- Body of a greenhouse robot figure; it alone carries the head. 20 a year.
- Datum: underside, midway between the feet; y forward, z up.
- Base: four M5 screws from below at (±172, ±185).
- Head: joint at z 451, y 33, four M5 screws on a 140 circle from inside, with a backing plate. Cables pass.
- Arms: two 14 bosses a side, at y 36, z 410 and y 39, z 382, rising inward at 27°.
- Rear: three M16 fittings at z 73, x 0 and ±54.
- Inside: a frame 200 across and 330 high, with radio antennas. The shell is lowered over it.
- Loads: 60 N on the head at z 751; 100 N on a hand.
- Width: under 500. Wet, sun through glass.

A large hollow body, wet outside and with antennas inside, points to plastic without metal or water uptake. Twenty a year suits rotomoulding: HDPE, 4 mm thick, moulded closed and then routed open.

The belly is 434 mm wide and narrows to 186 mm at the neck. Four rounded feet reach out to the base screws. A sill joins the front and rear foot on each side, so that the mould can part there into a front and a rear half.

The head's push bends the neck with 60 × 0.30 = 18 N m. Across screws 99 mm apart that is about 90 N each, which the backing plate spreads over the shell's flat top.

The bottom opening is 250 mm and clears the frame by 25 mm all round; the neck's is 100 mm for cables. Arm holes are 14.3 mm, drilled along the bosses' slope, and the three rear holes are 16.2 mm.

CAD program (build123d, mm):

```python
"""Torso shell.

Here z = 0 is the ground and y = 0 the middle of the robot's round base, so the brief's datum lies at (0, 15, 322).
"""

import math
from functools import cache
from build123d import *

CLEAR = {3: 3.4, 4: 4.5, 5: 5.5, 6: 6.6}  # ISO 273 medium clearance holes


def grid(wide, deep, x=0, y=0):
    return [(x + i * wide / 2, y + j * deep / 2) for j in (-1, 1) for i in (-1, 1)]


def polar(radius, angle):
    return radius * math.cos(math.radians(angle)), radius * math.sin(math.radians(angle))


DECK_Z, DECK_T = 181, 4
DECK_TOP = DECK_Z + DECK_T
GAP = 100
PLATE_Z, PLATE_T = DECK_TOP + GAP, 4
PLATE_TOP = PLATE_Z + PLATE_T
BODY_Y, FEET_X, FEET_Y = 15, 143, 151
PAN_H = 27
SOLE_Z = PLATE_TOP + PAN_H
SOLE_T = 6
HATCHWAY_D = 250
SKIRT_HOLES = grid(344, 370)
RIVET_NUT_HOLE = 7
WALL, MELT_RADIUS = 4, 1.2  # the melt rounds inside corners
TORSO_Z, NECK_Z, NECK_Y = SOLE_Z + SOLE_T, 775, 48
FOAM_FITTED = 1.6
TORSO_TOP = NECK_Z - FOAM_FITTED
LEAN = (NECK_Y - BODY_Y) / (NECK_Z - TORSO_Z)
TORSO_SIZES = [  # height, half width, half depth, fullness
    (275, 213, 162, 3.2), (318, 212, 162, 3.0), (355, 211, 167, 2.6), (392, 214, 175, 2.3), (435, 217, 181, 2.2), (480, 211, 178, 2.2),
    (530, 192, 165, 2.2), (590, 162, 143, 2.2), (660, 129, 116, 2.2), (715, 109, 99, 2.2), (775, 93, 86, 2.2), (800, 89, 83, 2.2)]
TORSO_ROWS = [(z, half, BODY_Y + LEAN * (z - TORSO_Z) - deep, BODY_Y + LEAN * (z - TORSO_Z) + deep, n, n) for z, half, deep, n in TORSO_SIZES]
FEET_R, FEET_Z, FEET_BLEND = 67, TORSO_Z - 3, 22
NECK_PCD = 140
TORSO_BORE = 100
NECK_HOLES = [polar(NECK_PCD / 2, 45 + 90 * k) for k in range(4)]
REAR_Z, REAR_X, SOCKET_HOLE = 395, 54, 16.2
ARM_BOLTS = ((51, 732), (54, 704))
ARM_RISE = 27
ARM_BOSS_L = 18
ARM_BOSS_HOLE = 14.3
ARM_SLEEVE = (5.3, 8, 5)
ARM_SCREW_SEAT = ARM_BOSS_L + ARM_SLEEVE[2]


def fair(rows, count):
    """That many rows at even steps on a smooth curve through the given ones."""
    steps = [math.dist(a[:4], b[:4]) ** 0.75 for a, b in zip(rows, rows[1:])]
    rates = [[(v - u) / h for u, v in zip(a, b)] for a, b, h in zip(rows, rows[1:], steps)]
    slopes = [rates[0], *([(p * k + q * h) / (h + k) for p, q in zip(a, b)] for a, b, h, k in zip(rates, rates[1:], steps, steps[1:])), rates[-1]]
    out = []
    for i in range(count):
        s, k = i * sum(steps) / (count - 1), 0
        while k < len(steps) - 1 and s > steps[k]:
            s, k = s - steps[k], k + 1
        t, h = s / steps[k], steps[k]
        out.append([(1 + 2 * t) * (1 - t) ** 2 * a + t * (1 - t) ** 2 * h * p + t * t * (3 - 2 * t) * b + t * t * (t - 1) * h * q
            for a, b, p, q in zip(rows[k], rows[k + 1], slopes[k], slopes[k + 1])])
    return out


def oval(z, half, y0, y1, below, above, around):
    """Points round one row: fullness 2 is an ellipse, 3 a well-filled oval."""
    points = []
    for k in range(around):
        c, s = polar(1, 360 * k / around - 90)
        n = above if s > 0 else below
        r = (abs(c) ** n + abs(s) ** n) ** (1 / n)
        points.append(Vector(half * c / r, (y0 + y1) / 2 + (y1 - y0) / 2 * s / r, z))
    return points


def closed(points):
    return Wire([Edge.make_spline(points, periodic=True, parameters=list(range(len(points) + 1)))])


def lofted(rows, inset=0, count=20, around=32):
    """The loft along z through the rows, or the surface that lies inset inside it."""
    rings, wires = [oval(*row, around) for row in fair(rows, count)], []
    for i, ring in enumerate(rings):
        before, after = rings[max(i - 1, 0)], rings[min(i + 1, count - 1)]
        points = [p - (ring[(k + 1) % around] - ring[k - 1]).cross(after[k] - before[k]).normalized() * inset for k, p in enumerate(ring)]
        if i in (0, count - 1):
            points = [Vector(p.X, p.Y, sum(q.Z for q in points) / around) for p in points]
        wires.append(closed(points))
    return Solid.make_loft(wires)


@cache
def belly(inset=0):
    return lofted(TORSO_ROWS, inset)


def seat(body, start, way):
    """The frame on the skin where a line from start meets it, with z pointing out and x level."""
    point, normal = min(body.faces().sort_by(SortBy.AREA)[-1].find_intersection_points(Axis(start, way)), key=lambda hit: (hit[0] - Vector(start)).length)
    return Plane(point, x_dir=Vector(0, 0, 1).cross(normal), z_dir=normal).location


SOCKET, GAUGE_SEAT, BUTTON = (seat(belly(), (x, -300, REAR_Z), (0, 1, 0)) for x in (-REAR_X, 0, REAR_X))
ARM_SEATS = [Plane(seat(belly(), (side * 300, y, z), (-side, 0, 0)).position, z_dir=Vector(-side, 0, 0).rotate(Axis.Y, side * ARM_RISE)).location
             for side in (1, -1) for y, z in ARM_BOLTS]  # z points in and up


@cache
def torso_form(inset=0):
    """The closed outside of the torso, or with inset its inside."""
    with BuildPart() as feet:  # a sill joins the front and rear foot, so that the mould parts at the sides
        with BuildSketch():
            SlotCenterToCenter(2 * FEET_Y, 2 * (FEET_R - inset), rotation=90)
            split(bisect_by=Plane.YZ)
        revolve(axis=Axis.Y)
    with BuildPart() as form:
        add(belly(inset))
        with Locations(*[Pos(x, BODY_Y, FEET_Z) * Rot(0, 90, 0) for x in (-FEET_X, FEET_X)]):
            add(feet.part)
        split(bisect_by=Plane.XY.offset(FEET_Z - 6))
        flank = form.faces().sort_by(SortBy.AREA)[-1]
        fillet([e for e in flank.edges() if FEET_Z < e.bounding_box().max.Z < FEET_Z + 2 * FEET_R], FEET_BLEND + inset)
        split(bisect_by=Plane.XY.offset(TORSO_Z + inset))
        split(bisect_by=Plane.XY.offset(TORSO_TOP - inset), keep=Keep.BOTTOM)
        if inset:
            fillet(form.faces().filter_by(Plane.XY).sort_by(Axis.Z)[0].edges(), MELT_RADIUS)
    return form.part


outside, inside = torso_form(), torso_form(WALL)
with BuildPart() as shell:
    add(outside)
    with Locations((0, BODY_Y, TORSO_Z + 2 * WALL)):
        Hole(HATCHWAY_D / 2, 3 * WALL)
        with Locations(*SKIRT_HOLES):
            Hole(RIVET_NUT_HOLE / 2, 3 * WALL)
    with Locations((0, NECK_Y, TORSO_TOP)):
        Hole(TORSO_BORE / 2, 2 * WALL)
        with Locations(*NECK_HOLES):
            Hole(CLEAR[5] / 2, 2 * WALL)
    with Locations(*ARM_SEATS):
        Cylinder(ARM_BOSS_HOLE / 2, 2 * ARM_SCREW_SEAT, mode=Mode.SUBTRACT)
    with Locations(*[frame * Pos(0, 0, WALL) for frame in (SOCKET, GAUGE_SEAT, BUTTON)]):
        Hole(SOCKET_HOLE / 2, 3 * WALL)
    add(inside, mode=Mode.SUBTRACT)

result = shell.part
```
